Please design the uniform hat for a wooden parade soldier. It should look tall and military without a brim.

Datum is the centre of its underside, which sits on the head's flat top, 51 mm across. A central 8 × 30 mm wooden dowel goes half into each piece. A rifle barrel at the figure's left front ends 4.4 mm below the underside, its axis 32 mm from the centre. The carton leaves 108 mm of height above the head.

The figure stands on a small base and tips easily, so weight up here counts against it. Someone painting it may push the top sideways with 5 N. Indoor use, and 20,000 a year.

Weight high up and cost both point to softwood, so the hat is pine, turned crown out, parted off, then faced and drilled from below.

It is 63 mm tall in all, well short of the room allowed, because a taller hat would raise the centre of mass. The wall flares from 56 mm at the underside to 58.5 mm at 49 mm up, which gives the parade look without a brim. The underside overhangs the head by 2.5 mm all round and hides the joint. Above the flare a rounded crown runs into a low dome with an 11 mm button, 4 mm high, all cut in the same pass.

The hole is 8.1 mm across and 15.5 mm deep: 0.1 mm for glue round the dowel and 0.5 mm beyond its end. A 5 N push at the top puts only 5 × 63 = 315 N·mm on the joint.

CAD program (CadQuery, mm):

```python
"""Hat."""

import cadquery as cq

GLUE, END_PLAY = 0.1, 0.5  # room for glue round a tenon or dowel, and under its end
HAT_L, HAT_D, HAT_TOP_D, CROWN_Z, DOME_D, DOME_H = 59, 56, 58.5, 49, 38, 1.5
BUTTON_D, BUTTON_H = 11, 4
HAT_DOWEL_D, HAT_DOWEL_L = 8, 30  # DIN 68150 dowel
HAT_HOLE, HAT_DEPTH = HAT_DOWEL_D + GLUE, HAT_DOWEL_L / 2 + END_PLAY


def hat_profile():
    top, button, crown = (0, HAT_L + BUTTON_H), (BUTTON_D / 2, HAT_L), (HAT_TOP_D / 2, CROWN_Z)
    button_r = ((BUTTON_D / 2) ** 2 + BUTTON_H**2) / (2 * BUTTON_H)
    x = BUTTON_D / 4
    on_button = (x, top[1] - button_r + (button_r**2 - x**2) ** 0.5)
    return (
        cq.Workplane("XZ")
        .moveTo(*top)
        .threePointArc(on_button, button)
        .lineTo(DOME_D / 2, HAT_L - DOME_H)
        .tangentArcPoint(crown, relative=False)
        .lineTo(HAT_D / 2, 0)
        .lineTo(0, 0)
        .close()
    )


hat = hat_profile().revolve(360, (0, 0, 0), (0, 1, 0))
hat = hat.cut(cq.Workplane("XY").circle(HAT_HOLE / 2).extrude(HAT_DEPTH))

result = hat
```
